Some machining cells have a light sliding hatch that a gantry loader's carriage tows along. The hatch carries an upright tongue, and this part takes it both ways.
- The tongue is 20 wide along the travel and 10 thick across it. It enters from below by up to 15.
- Its place across the travel varies by 15 either way.
- The pull is 50 N, reversing at every stroke, with up to 1.4 m/s.
- The part hangs under a steel ledge 12 thick, which has two counterbored M5 holes 38 apart along the travel.
- Chips and coolant mist.
- 120 a year.

Fifty newtons is nothing for steel, so the tongue and the screws set the sizes. I mill the fork from one S235 block, 56 x 52 x 32 mm, then tumble and paint it.

The gap is open below, so chips fall out. It is 22 mm wide, 1 mm more than the tongue on each side, and 21 mm deep. Its upper corners have a 5 mm radius, and a 20 mm tongue in the middle can rise 19 mm before it touches them. While it is towed, it lies against one prong, and there the radius begins at 16 mm, 1 mm above a tongue that enters by 15 mm. In a gap 19 mm deep the radius would begin at 14 mm, and the tongue would bear on it with its edge. Above the gap, 11 mm of steel are left.

The gap runs through all 52 mm across the travel. The tongue needs 40 mm there, its thickness plus the scatter.

Both prongs are 17 mm thick. The M5 threads, 38 mm apart, come down from the top almost in the prongs' middle, so they miss the gap. They are blind, 12 mm deep, and the pull is shared between them.

CAD program (OpenSCAD, mm):

```openscad
// Fork.

$fn = 96;

SMALL_THREAD = 12;
THREAD = 5;
PITCH = 0.8;  // ISO 261, M5
FORK_W = 56;
FORK_L = 52;
FORK_H = 32;
FORK_GAP = 22;
FORK_DEEP = 21;
FORK_R = 5;
FORK_HOLES = [[-19, 0], [19, 0]];
eps = 0.01;


module rectangle_rounded(w, h, r) {
    offset(r = r)
        square([w - 2 * r, h - 2 * r], center = true);
}


// Holes down from z = 0.
module holes(spots, d, deep) {
    for (spot = spots)
        translate([spot[0], spot[1], -deep])
            cylinder(d = d, h = deep + eps);
}


// A blind thread, drilled three pitches deeper.
module tapped(spots, m, pitch, deep) {
    holes(spots, m, deep);
    holes(spots, m - pitch, deep + 3 * pitch);
}


module fork() {
    difference() {
        translate([-FORK_W / 2, -FORK_L / 2, 0])
            cube([FORK_W, FORK_L, FORK_H]);
        rotate([90, 0, 0])
            linear_extrude(height = FORK_L + 2 * eps, center = true)
                rectangle_rounded(FORK_GAP, 2 * FORK_DEEP, FORK_R);
        translate([0, 0, FORK_H])
            tapped(FORK_HOLES, THREAD, PITCH, SMALL_THREAD);
    }
}


fork();
```
